The upper end of an air cylinder in a prosthetic knee needs closing round an 8 mm piston rod, against 10 bar. With heights from the knee's lower face, the bore is 26 mm and ends at 93.5 in a roof with a 20 mm hole; two M3 screws come in at 90 to lock the cap, two 2.5 mm drains lead out through the bore's wall at 86.2, the piston's crown rises to 79.4 at most and has a dish 16.4 across whose floor is then at 73.2, and a 10.5 mm collar on the rod comes down to 86.2. The rod is pushed sideways and needs an 8 x 10 x 6 bush, a 12 mm seal with a wiper, and a way out for water that gathers above it. One per knee, 800 a year.

Air pushes the cap up with 1 × (531 - 50) = 481 N. The roof takes that directly, so the two screws only keep the cap from dropping; they enter a groove 23 across, which needs no alignment.

The load is light and the piece round, so it is turned from 6061-T6 and anodised. Rim, bush seat and grooves are cut in one chucking, which keeps the rod central in the bore.

Height is short. The bush therefore sits in a boss, 15 across, that reaches down into the piston's dish and stops 1.6 above its floor. On top, a recess 20 wide goes down to 85.2 and lets the rod's collar in with about 1 mm to spare. Two 2.5 mm holes drain it into the lock groove, which reaches down to 84.8 and so leads the water round to the drains in the bore's wall. An O-ring below that groove seals the bore.

The model, in build123d:

```python
"""Cylinder cap."""

import math
from build123d import *

LEAD = 0.4
LOCK_Z = 90
DRAIN_D = 2.5
DRAIN_Z = 86.2
BORE, BORE_TOP, ROOF_HOLE = 26, 93.5, 20
ROD_D = 8
CAP_FLOOR, CAP_LOW, CAP_BOSS_D, CAP_BOSS_LOW, CAP_RING_Z = 85.2, 81, 15, 74.8, 82.8
LOCK_GROOVE_D, LOCK_GROOVE_LOW, LOCK_GROOVE_TOP, CAP_DRAIN_L = 23, 84.8, LOCK_Z + 1.6, 2
ROD_BUSH_D, ROD_BUSH_L = 10, 6  # it lies under the rod's seal, in the cylinder's grease
ROD_SEAL_D, ROD_SEAL_W, ROD_SEAL_Z, WIPER_HOLE = 12, 3, 82.9, 9.8
PLUG_FIT, CAP_HOLE = BORE - 0.08, ROD_D + 0.3
STATIC_GROOVE_D, GROOVE_W = 23.6, 2  # for cords of 1.5
POINT = math.tan(math.radians(31))  # rise of a drill's point over its radius


def turn(p, angle):
    c, s = math.cos(math.radians(angle)), math.sin(math.radians(angle))
    return p[0] * c - p[1] * s, p[0] * s + p[1] * c


def plus(p, q):
    return p[0] + q[0], p[1] + q[1]


def minus(p, q):
    return p[0] - q[0], p[1] - q[1]


def heading(p):
    return math.degrees(math.atan2(p[1], p[0]))


def outline(*places):
    """A face through places listed anticlockwise: corners (u, v), rounded corners (u, v, radius) and centres (u, v, 0, radius) that it wraps round."""
    places = [(*p, 0, 0)[:4] for p in places]
    runs = []
    for p, q in zip(places, places[1:] + places[:1]):
        way = heading(minus(q, p)) - math.degrees(math.asin((q[3] - p[3]) / math.dist(p[:2], q[:2])))
        runs.append([plus(p, turn((0, -p[3]), way)), plus(q, turn((0, -q[3]), way)), way])
    for p, before, after in zip(places, runs[-1:] + runs, runs):
        back = p[2] * abs(math.tan(math.radians(after[2] - before[2]) / 2))
        before[1], after[0] = minus(before[1], turn((back, 0), before[2])), plus(after[0], turn((back, 0), after[2]))
    with BuildSketch() as sketch:
        with BuildLine():
            for run, after in zip(runs, runs[1:] + runs):
                if math.dist(run[0], run[1]) > 1e-6:
                    Line(run[0], run[1])
                if math.dist(run[1], after[0]) > 1e-6:
                    TangentArc(run[1], after[0], tangent=turn((1, 0), run[2]))
        make_face()
    return sketch.face()


def spun(*places):
    """The solid that an (r, z) outline sweeps about z."""
    with BuildPart() as solid:
        revolve(Plane.XZ * outline(*places), Axis.Z)
    return solid.part


def drilling(*steps, lead=LEAD):
    """A stepped hole along z from a chamfered mouth at 0; each step (diameter, depth) ends in a drill's point."""
    places = [(0, -1), (steps[0][0] / 2 + lead, -1), (steps[0][0] / 2 + lead, 0), (steps[0][0] / 2, lead)]
    for (d, depth), (following, _) in zip(steps, [*steps[1:], (0, 0)]):
        places += [(d / 2, depth), (following / 2, depth + (d - following) / 2 * POINT)]
    return spun(*places)


def pair(pivot, x):
    """The left and the right place at this (y, z), x from the middle, z pointing inward."""
    return [Pos(hand * x, *pivot) * Rot(0, -90 * hand, 0) for hand in (-1, 1)]


def groove(d, root, middle, width):
    """The places of a groove in an outline that rises along the diameter d."""
    return [(d / 2, middle - width / 2), (root / 2, middle - width / 2), (root / 2, middle + width / 2), (d / 2, middle + width / 2)]


def cap_outline():
    """The turned shape: the bush sits in the boss below, the seal with its wiper under the recess."""
    d, boss, bush, seat, seal = PLUG_FIT, CAP_BOSS_D / 2, ROD_BUSH_D / 2, CAP_BOSS_LOW + ROD_BUSH_L, groove(CAP_HOLE, ROD_SEAL_D, ROD_SEAL_Z, ROD_SEAL_W)
    return [(bush + LEAD, CAP_BOSS_LOW), (boss - LEAD, CAP_BOSS_LOW), (boss, CAP_BOSS_LOW + LEAD), (boss, CAP_LOW), (d / 2, CAP_LOW), *groove(d, STATIC_GROOVE_D, CAP_RING_Z, GROOVE_W),
            *groove(d, LOCK_GROOVE_D, (LOCK_GROOVE_LOW + LOCK_GROOVE_TOP) / 2, LOCK_GROOVE_TOP - LOCK_GROOVE_LOW),
            (d / 2, BORE_TOP - LEAD), (d / 2 - LEAD, BORE_TOP), (ROOF_HOLE / 2, BORE_TOP), (ROOF_HOLE / 2, CAP_FLOOR), (WIPER_HOLE / 2, CAP_FLOOR), (WIPER_HOLE / 2, seal[-1][1]),
            *seal[2::-1], (CAP_HOLE / 2, seat), (bush, seat), (bush, CAP_BOSS_LOW + LEAD)]


with BuildPart() as cap:
    add(spun(*cap_outline()))
    for place in pair((0, DRAIN_Z), LOCK_GROOVE_D / 2):
        add(place * drilling((DRAIN_D, CAP_DRAIN_L), lead=0.05), mode=Mode.SUBTRACT)

result = cap.part
```
